We need 3,000 plates a year to close the rear of a robot's base to IP67 and carry all that enters it. Seen from outside, from the opening's centre with x right and y up, the opening is 114 × 122 mm; its frame, with a 1 mm gasket and M4 threads at (±63, ±45) and (±35, ±68.5), narrows from 144 mm wide at the bottom to 139 at the top and runs from 79 below to 76 above, with 25 mm top corners. The plate holds a connector needing a 35 × 86 window at (35, −5), with M4 screws ±16 and ±51.5 from there; a 57 mm square battery case with 14.5 mm corners at (−24, 28), M3 screws at ±28.5; a 12 mm air union at (−44, −46); an M4 earth stud at (35, 56); and, inside, a board on M3 standoffs ±17 and ±19 from (−9, −32).

This is a flat plate with windows, so it is laser cut from 5052-H32 sheet and then tapped in a jig.

The threads set its thickness. At 4 mm an M4 screw has one full diameter of thread and an M3 more than that, so connector, battery case, earth stud and standoffs all screw straight into the plate and need no loose nuts to hold them. Thread locker seals these through holes, except the earth stud's, which has a bonded washer.

The outline is 138 × 150 mm with 24 mm corners. It stays inside the frame and overlaps the opening by 12 mm at the sides and 14 mm at top and bottom, which gives the gasket its land. Eight 4.5 mm holes take the frame's screws.

The battery window has 0.3 mm a side round the case, and the union's hole is 12.5 mm. Between the two large windows a 12.7 mm web remains.

The plate is painted against coolant, with the earth point masked so that it stays bare.

The part in FreeCAD (millimetres):

```python
"""Connector plate."""

import FreeCAD as App
import Part
from FreeCAD import Vector


def corners(at, a, b):
    return [at + Vector(i * a / 2, j * b / 2, 0) for i in (-1, 1) for j in (-1, 1)]


CLEARANCE = {2.5: 2.9, 3: 3.4, 4: 4.5, 5: 5.5, 6: 6.6, 8: 9, 10: 11}
GASKET = 0.8
PANEL = dict(at=Vector(0, 0, GASKET), plate=(138, 150, 24), t=4)
PANEL["screws"] = dict(m=4, at=corners(PANEL["at"], 126, 90) + corners(PANEL["at"], 70, 137))
SOCKET = dict(at=Vector(35, -5, GASKET), cutout=(35, 86))  # Han 16B, with a 72-pole DD insert
SOCKET["screws"] = dict(m=4, at=corners(SOCKET["at"], 32, 103))
BATTERY = dict(at=Vector(-24, 28, GASKET), body=57, corner=14.5)  # four IEC R14 cells
BATTERY["screws"] = dict(m=3, at=corners(BATTERY["at"], 57, 57))
AIR_INLET = Vector(-44, -46, GASKET)
UNION_D = 12
BOARD = dict(at=Vector(-9, -32, GASKET), holes=(34, 38))
BOARD["screws"] = dict(m=3, at=corners(BOARD["at"], *BOARD["holes"]))
EARTH_STUD = dict(m=4, at=[Vector(35, 56, GASKET)])


def panel(at, width, height, radius):
    box = Part.makeBox(width, height, PANEL["t"], at - Vector(width / 2, height / 2, 0))
    upright = [e for e in box.Edges if e.BoundBox.ZLength > PANEL["t"] / 2]
    return box.makeFillet(radius, upright)


def drill(places, d, depth):
    return [Part.makeCylinder(d / 2, depth, at) for at in places]


plate = panel(PANEL["at"], *PANEL["plate"])

cuts = drill(PANEL["screws"]["at"], CLEARANCE[PANEL["screws"]["m"]], PANEL["t"])
cuts.append(panel(SOCKET["at"], *SOCKET["cutout"], 2))
cuts.append(panel(BATTERY["at"], BATTERY["body"] + 0.6, BATTERY["body"] + 0.6, BATTERY["corner"]))
cuts += drill([AIR_INLET], UNION_D + 0.5, PANEL["t"])
for joint in (SOCKET["screws"], BATTERY["screws"], EARTH_STUD, BOARD["screws"]):
    cuts += drill(joint["at"], joint["m"], PANEL["t"])

result = plate.cut(Part.makeCompound(cuts))
Part.show(result)
```
